A robot's body has a front and a rear shell of 3 mm painted ABS. They meet at an upright seam that runs up the flank and over the shoulder. The upper left part of this seam needs a backing piece that stays with the front shell while the rear shell comes off for service.

- The seam's outer line, as distance from the robot's middle and height: 232 / 562, 195 / 837 and 138 / 917 mm, in a smooth curve.
- Measured rearward from the seam plane, the front shell's edge lies at -0.3 mm and the rear shell's at +1.0 mm.
- Two clips on the rear shell, at heights of 650 and 780 mm, reach forward to +3 mm. They grip whatever lies within 3.6 mm of that shell's inner face.
- A door turns inside the right flank, where this piece's mirror image sits: nothing may lie deeper than 16 mm under the outer skin.
- Hands push with 50 N.
- 200 a year; the printer takes 400 mm.

The section has to twist along a double curve, which suits powder printing in PA12 and nothing with a straight tool.

It does three jobs. A land, 13 mm wide, is bonded behind the front shell. A bead 1 mm wide stands up between the two edges, so it places the strip for bonding and evens the joint. A tongue reaches 12 mm behind the rear shell with 0.3 mm of play, and its tip falls away so that the shell slides on. Over the shoulder the skin climbs rearward, at up to 10 degrees; there the tongue runs level so that the shell can pass, and the play grows to 0.5 mm at the shell's edge and 2 mm at 10 mm behind the seam. The tongue is 2.7 mm thick, which the clips can grip.

A rib 10 mm wide stiffens the edge and ends 13 mm under the skin, so its mirror image clears the door. It stands on the front shell's side, 6 mm from the clips' fingers. A 50 N push midway between clips 130 mm apart gives 1,625 / 162 = 10 MPa in the rib.

The part in build123d (millimetres):

```python
"""Left upper seam strip, left as seen from the front.

x = 0 is the robot's middle and z = 0 the floor; y runs rearward, with the seam plane at 50.
"""

import math
from functools import cache
from build123d import *

FRONT, REAR = -1, 1
WALL = 3
BOND = 0.15
DRAFT = 0.035
SHELL_Z, TOP_Z, TOP_SLOPE = 222, 908, 10
LAP, LAP_T, LAP_PLAY, LAP_RIB, BEAD = 13, 3, 0.3, 10, (1, 2)  # strips behind the joints of the shells
STRIP_JOINT = 0.55
SEAM_Y = 50
FOOT_ROW = (SHELL_Z, 248, 302, 215, 2.7, 4.5, 0)
SHOULDER_ROW = (835, 195, 265, 215, 2.7, 6, 60)
CAP_ROW = (TOP_Z, 138, 196, 56, 3.6, 2.1, 0)
SHOULDER_WEIGHT, NAPE_FULLNESS = 0.52, 3
FALL_FROM, FALL_OVER = -60, 325


def mix(a, b, t):
    return [p + (q - p) * t for p, q in zip(a, b)]


def plan(u, half, depth, fullness):
    """Half a rounded square that leans in from the seam by the draft; u runs from 0 at +x to pi at -x."""
    c, s = math.cos(u), math.sin(u)
    r = (abs(c) ** fullness + abs(s) ** fullness) ** (-1 / fullness)
    return (half - DRAFT * depth * r * s) * r * c, depth * r * s


def torso(u, v, side):
    """The torso's skin: v runs up the taper from 0 to 1, and over the shoulder to the sloping cap at 2."""
    rise = SHOULDER_ROW[0] - SHELL_Z
    if v <= 1:
        row, lean = [SHELL_Z + rise * v, *mix(FOOT_ROW, SHOULDER_ROW, v * v)[1:]], v * v * (3 - 2 * v)
    else:
        corner = [TOP_Z, *mix(FOOT_ROW, SHOULDER_ROW, 1 + 2 * (TOP_Z - SHOULDER_ROW[0]) / rise)[1:5], NAPE_FULLNESS, 0]
        weights = ((2 - v) ** 2, 2 * SHOULDER_WEIGHT * (v - 1) * (2 - v), (v - 1) ** 2)
        row, lean = [sum(w * p for w, p in zip(weights, sizes)) / sum(weights) for sizes in zip(SHOULDER_ROW, corner, CAP_ROW)], 1
    x, depth = plan(u, row[1], row[2 + (side == REAR)], row[4 + (side == REAR)])
    y = SEAM_Y + side * depth
    return Vector(x, y, row[0] + lean * y * math.tan(math.radians(TOP_SLOPE)) - row[6] * (max(y - FALL_FROM, 0) / FALL_OVER) ** 2)


def under(skin, side, inset, u, v):
    """The point that lies inset under a skin, and the outward normal there."""
    h = 1e-4
    normal = (skin(u + h, v, side) - skin(u - h, v, side)).cross(skin(u, v + h, side) - skin(u, v - h, side)).normalized() * side
    return skin(u, v, side) - normal * inset, normal


def seam_section(v):
    """A land with a rib behind the front shell, a bead that stops on its edge, and a tongue behind the rear shell."""
    bead, land, tongue, back = BEAD[0] - BOND, WALL + BOND, WALL + LAP_PLAY, WALL + LAP_T
    corners = [(-LAP, land), (-BOND, land), (-BOND, land - BEAD[1]), (bead, land - BEAD[1]), (bead, tongue), (LAP - 3, tongue), (LAP, tongue + 1.3)]
    corners += [(LAP, back), (LAP_RIB - LAP, back), (LAP_RIB - LAP, WALL + LAP_RIB), (-LAP, WALL + LAP_RIB)]
    edge, along = torso(0, v, FRONT), (torso(0, v + 1e-4, FRONT) - torso(0, v, FRONT)).normalized()
    outward, points = Vector(along.Z, 0, -along.X), []
    for y, inset in corners:
        normal = under(torso, REAR if y > 0 else FRONT, 0, 0.02, v)[1]
        points.append(edge + Vector(0, y) - outward * ((inset + y * (max(normal.Y, 0) if y > 0 else normal.Y)) / normal.dot(outward)))
    return Face(Wire.make_polygon(points))


@cache
def make_right_upper_seam_strip():
    with BuildPart() as part:
        loft([seam_section(v) for v in [1 - (0.999 - STRIP_JOINT) * k / 18 for k in range(18, 0, -1)] + [1 + k / 8 for k in range(9)]])
    return part.part


piece = make_right_upper_seam_strip()

with BuildPart() as part:
    mirror(piece, Plane.YZ)

result = part.part
```
